A trainer's touch screen stands on a tubular post that the therapist turns by hand through 180 degrees. It should stay where it is left and take about 2 Nm to move. Design the fixed part inside the post; 150 a year, indoors.

Heights are from the deck it stands on. The deck is 4.76 mm plate with two 5.5 mm holes, 13 mm apart, reached from below. The post is 25.4 mm outside with a 21.4 mm bore, and its lower end is at 12 mm. Half of that end is cut back by 6 mm, to run against a stop. Up to 21 mm the bore is widened to 22.8 mm and tapers in. At 54 mm an M6 set screw passes through the post's wall; it must keep the post from lifting off without braking it.

Friction that stays even over half a turn is the main need. Three dry O-rings, 16 × 3 mm, sit in grooves 16.5 mm across and are squeezed by nearly a fifth in the post's bore. I estimate 2 Nm, to be tested. They lie at 25, 32 and 39 mm: above the widened mouth, which leads them in, and below the set screw, so they never pass its hole and get cut.

The set screw runs in a groove 7 mm wide at 54 mm, with room to turn freely. A 4 mm cross hole at 15 mm takes a pin that meets the two ends of the post's cut-back half.

The body is 21.1 mm across, 0.15 mm a side inside the post, and guides it up to 85 mm. Its foot, 25 mm across and 12 mm high, carries the post's end and holds two blind M5 threads for screws from below. All of it is turned from one free-cutting bar, then drilled, tapped and zinc-plated.

The model, in CadQuery:

```python
"""Post spigot. Three dry O-rings, squeezed by a fifth, brake the post with 2 Nm."""

import cadquery as cq

SIDES = (-1, 1)
TUBE_WALL = 2
PITCH = {3: 0.5, 4: 0.7, 5: 0.8, 6: 1, 8: 1.25, 10: 1.5}
DECK_Z = 980
POST_D = 25.4
POST_FOOT = 992
POST_SET_Z = 1034
POST_PIN_Z = 995
SPIGOT_SCREW_X = 6.5
SPIGOT_R = POST_D / 2 - TUBE_WALL - 0.15
POST_RINGS, POST_RING_ROOT = (25, 32, 39), 8.25  # friction rings, above the deck and below the set screw, whose hole they never pass


def blind_thread(d, depth):
    """A tapped blind hole from z = 0 down: the thread, the drill's run-on and its point."""
    core, floor = round(d - PITCH[d], 1) / 2, depth + 3 * PITCH[d]
    return (
        cq.Workplane("XZ")
        .polyline([(0, 0), (d / 2, 0), (d / 2, -depth), (core, -depth), (core, -floor), (0, -floor - 0.6 * core)])
        .close()
        .revolve(360, (0, 0), (0, 1))
    )


r, seat, groove = SPIGOT_R, POST_FOOT - DECK_Z, POST_SET_Z - DECK_Z
p = (
    cq.Workplane("XY")
    .circle(POST_D / 2 - 0.2)
    .extrude(seat)
    .faces("<Z")
    .edges()
    .chamfer(0.5)
    .union(cq.Workplane("XY").circle(r).extrude(85).faces(">Z").edges().chamfer(1))
)
for z, half in ((groove, 3.5), *[(z, 2) for z in POST_RINGS]):
    p = p.cut(cq.Workplane("XY", origin=(0, 0, z - half)).circle(r + 1).circle(POST_RING_ROOT).extrude(2 * half))
for s in SIDES:
    p = p.cut(blind_thread(5, 10).rotate((0, 0, 0), (1, 0, 0), 180).translate((s * SPIGOT_SCREW_X, 0, 0)))
p = p.cut(cq.Workplane("XZ", origin=(0, 0, POST_PIN_Z - DECK_Z)).circle(4 / 2).extrude(POST_D, both=True))

result = p
```
